The fixed body of a shielded RJ45 jack, clipped into a panel from behind. Datum: centre of the port's face; x sideways, y rearward, z up, in mm.

- Port 11.9 × 6.85, z −4.15 to 2.7, plug stop at y 8.2. Plug latch slot 6.3 wide to z −5.7, then 4.1 to −7.3; shoulders at y 2.1 hold 75 N.
- Panel sheet, 1.5 to 2.0, lies between y 8.6 and 10.7; the hole's lower edge sits at z −8.4. Hole 14.8 wide, 19.3 high.
- An insert enters from behind to y 9; it is 12.6 square at y 18.45 and narrows to 12.5 wide and 12.2 high at the front. Its tongue, 9.6 wide, reaches z 7.1 and y 2.1. Side barbs, 4.4 tall, catch at y 14.1.
- Strip springs, 2 wide, lie along x ±6.4 to y 1.9.
- A latch foot, 9.8 wide, is held under z 7.15, y 12.8 to 17.3.
- Two covers turn on 1.6 pins at y 14.2, z ±7.7, |x| 5.65 to 6.5; 80 N a pin. Shut, their sides fill |x| 6.4 to 7.25 from y 12.4 above |z| 6.3, sloping back to y 16.1 at |z| 2.9 and below.
- Conducts to the panel. Dry rooms.
- 500,000 a year.

The body has to be shield, port and hinge at once, with 1.3 mm a side beside the port. I die-cast it in zinc and nickel-plate it; the side wall is 0.85 mm behind the spring grooves.

The plug's shoulders are 2.1 mm thick and 1.6 mm tall, so 75 N gives 75 / (2 × 1.6 × 2.1) = 11 MPa in shear. A lug 8.4 mm wide and a rear stop form a 2.1 mm groove for the sheet, with a land at z −8.4 as its floor.

The port is cored from the front and the insert's room from the rear, both with 0.6° of draft. Two windows, 1.5 × 4.6 mm, take the barbs. A pocket in the thick floor leaves 0.9 mm in front of it and behind it.

The hinge seats are cast as slots open at the top and bottom, so the pins drop in. Small pips beside them are then staked over the pins. At 80 N a pin bears on 1.6 × 0.65 mm, or 77 MPa.

The part in FreeCAD (millimetres):

```python
"""Housing."""

from math import radians, tan
import FreeCAD as App
import Part
from FreeCAD import Vector

width = 14.5
nose_h = 16
height = 18.4
side, nose, top = width / 2, nose_h / 2, height / 2
edge_r, corner_r, draft, gap = 0.4, 0.3, 0.6, 0.1
slope = tan(radians(draft))
port_w, port_top, port_floor = 11.9, 2.7, -4.15
notch_w, notch_z, key_w, key_z = 6.3, -5.7, 4.1, -7.3
front_wall, shoulder_y, plug_stop, stop_back, stop_top = 1.6, 2.1, 8.2, 9, -2.2
panel_front = 8.6
panel_back = 10.7
lug_w = 8.4
lug_tip = 6
latch_w = 9.8
latch_post = 17.3
latch_preload = 0.4
housing_end, cheek_x, cheek_z, cheek_top = 18.45, 6.3, 6.2, 9.1
channel = latch_w / 2 + gap / 2
window_y, window_end, window_h = 12.7, 14.2, 4.6
room_x, room_z, carrier_x, core_wall = 6.4, 7.15, 4.9, 0.9
lobe_y, lobe_z, step_y, step_z = 12.4, 6.3, 16.1, 2.9
pivot_y, pivot_z, pivot_d, pivot_x = 14.2, 7.7, 1.6, 5.65
leaf_w = 2


def profile(x, points, length):
    """A polygon of (y, z) points at x, extruded along x."""
    corners = [Vector(x, y, z) for y, z in points]
    return Part.Face(Part.makePolygon(corners + corners[:1])).extrude(Vector(length, 0, 0))


def span(x0, x1, y0, y1, z0, z1):
    """A box between three pairs of faces."""
    return Part.makeBox(x1 - x0, y1 - y0, z1 - z0, Vector(x0, y0, z0))


def drafted(x, low, high, y0, y1, grow0, grow1):
    """A box from y0 to y1 with draft; its sides stand out by grow0 at y0 and by grow1 at y1."""
    return Part.makeWedge(
        -x - grow0, y0, low - grow0, low - grow1, -x - grow1,
        x + grow0, y1, high + grow0, high + grow1, x + grow1,
    )


def edges_along(body, axis):
    """The straight edges of a body that run along an axis."""
    return [e for e in body.Edges if abs(e.tangentAt(e.FirstParameter).dot(axis)) > 0.999]


def edge_at(body, x, y, z):
    """The edge with its middle at a point."""
    return min(body.Edges, key=lambda e: e.CenterOfMass.distanceToPoint(Vector(x, y, z)))


def four(body):
    """The body at left and right, above and below."""
    body = body.fuse(body.mirror(Vector(0, 0, 0), Vector(0, 0, 1)))
    return body.fuse(body.mirror(Vector(0, 0, 0), Vector(1, 0, 0)))


staked = True  # as assembled, the seats closed over the pins; False gives the casting, with open slots and pips

housing = span(-side, side, 0, step_y - gap, -nose, nose)
housing = housing.makeFillet(edge_r, edges_along(housing, Vector(0, 1, 0)))
housing = housing.makeFillet(corner_r, [e for e in housing.Edges if e.CenterOfMass.y < 1e-5])

# room for the covers' sides
lobe_room = profile(
    cheek_x,
    [
        (lobe_y - gap, top),
        (lobe_y - gap, lobe_z - gap / 2),
        (step_y - gap, step_z - gap / 2),
        (step_y - gap, top),
    ],
    1,
)
lobe_room = lobe_room.makeFillet(1, [edge_at(lobe_room, cheek_x + 0.5, lobe_y - gap, lobe_z - gap / 2)])
housing = housing.cut(four(lobe_room))

# roof over the latch's foot, and floor with the panel stop
roof = span(-channel, channel, lobe_y, latch_post - gap / 2, cheek_z, nose)
floor = span(-channel, channel, panel_back, housing_end, -cheek_top, -cheek_z)
housing = housing.fuse(roof).fuse(floor)

# pocket in the floor
pocket = span(
    core_wall - channel, channel - core_wall,
    panel_back + core_wall, housing_end - core_wall,
    -nose - gap - 2, -nose - gap,
)
pocket = pocket.makeFillet(edge_r, edges_along(pocket, Vector(0, 0, 1)))
housing = housing.cut(pocket)

# fixed lug
lug = profile(
    -lug_w / 2,
    [(lug_tip, -nose), (panel_front - 0.7, -cheek_top), (panel_front, -cheek_top), (panel_front, -nose)],
    lug_w,
)
# land that makes the panel bend the latch
land = span(-lug_w / 2, lug_w / 2, panel_front, panel_back, -nose - latch_preload, -nose)
housing = housing.fuse(lug).fuse(land)

# cheeks that carry the covers
cheek = profile(
    channel,
    [
        (lobe_y, cheek_z),
        (housing_end, cheek_z),
        (housing_end, cheek_top),
        (pivot_y - 0.4, cheek_top),
        (lobe_y, nose),
    ],
    cheek_x - channel,
)
cheek = cheek.makeFillet(1, [edge_at(cheek, (channel + cheek_x) / 2, pivot_y - 0.4, cheek_top)])
housing = housing.fuse(four(cheek)).removeSplitter()

# name field
housing = housing.cut(span(-port_w / 2, port_w / 2, 0, 0.1, port_top + 0.9, nose - 0.6))

# port and latch notch
for w, low, high, end in (
    (port_w, port_floor, port_top, plug_stop),
    (notch_w, notch_z, 0, shoulder_y),
    (key_w, key_z, 0, shoulder_y),
):
    housing = housing.cut(drafted(w / 2, low, high, 0, end, end * slope, 0))

for x, low, high, end in (
    (carrier_x, stop_top, room_z, front_wall),  # contact room
    (notch_w / 2 + gap, key_z - gap / 2, 0, shoulder_y),  # channel for the plug's latch
    (room_x, -leaf_w / 2 - 0.15, leaf_w / 2 + 0.15, front_wall),  # grooves for the shield springs
    (room_x, stop_top, 0, plug_stop - 0.5),  # between the plug's stops
    (room_x, port_top + core_wall, cheek_z, front_wall),  # cored out above and below the port
    (room_x, -cheek_z, port_floor - core_wall, shoulder_y + core_wall),
    (room_x, -cheek_z, cheek_z, stop_back),  # the insert's body
    (carrier_x, key_z - gap / 2, room_z, stop_back),
):
    housing = housing.cut(
        drafted(x, low, high, end, housing_end, (end - stop_back) * slope, (housing_end - stop_back) * slope)
    )

housing = housing.cut(span(-side, side, window_y, window_end, -window_h / 2, window_h / 2))

# seats for the covers' pins, cast as open slots
r = (pivot_d + gap) / 2
seat = Part.makeCylinder(r, side, Vector(pivot_x - gap, pivot_y, pivot_z), Vector(1, 0, 0))
if not staked:
    seat = seat.fuse(span(pivot_x - gap, pivot_x - gap + side, pivot_y - r, pivot_y + r, pivot_z, top))
housing = housing.cut(four(seat))
if not staked:
    # pips that are staked into the slots over the pins
    pip = span(pivot_x - gap, cheek_x, pivot_y + r, pivot_y + r + 1, cheek_top, cheek_top + 1.1)
    housing = housing.fuse(four(pip))

result = housing.removeSplitter()
Part.show(result)
```
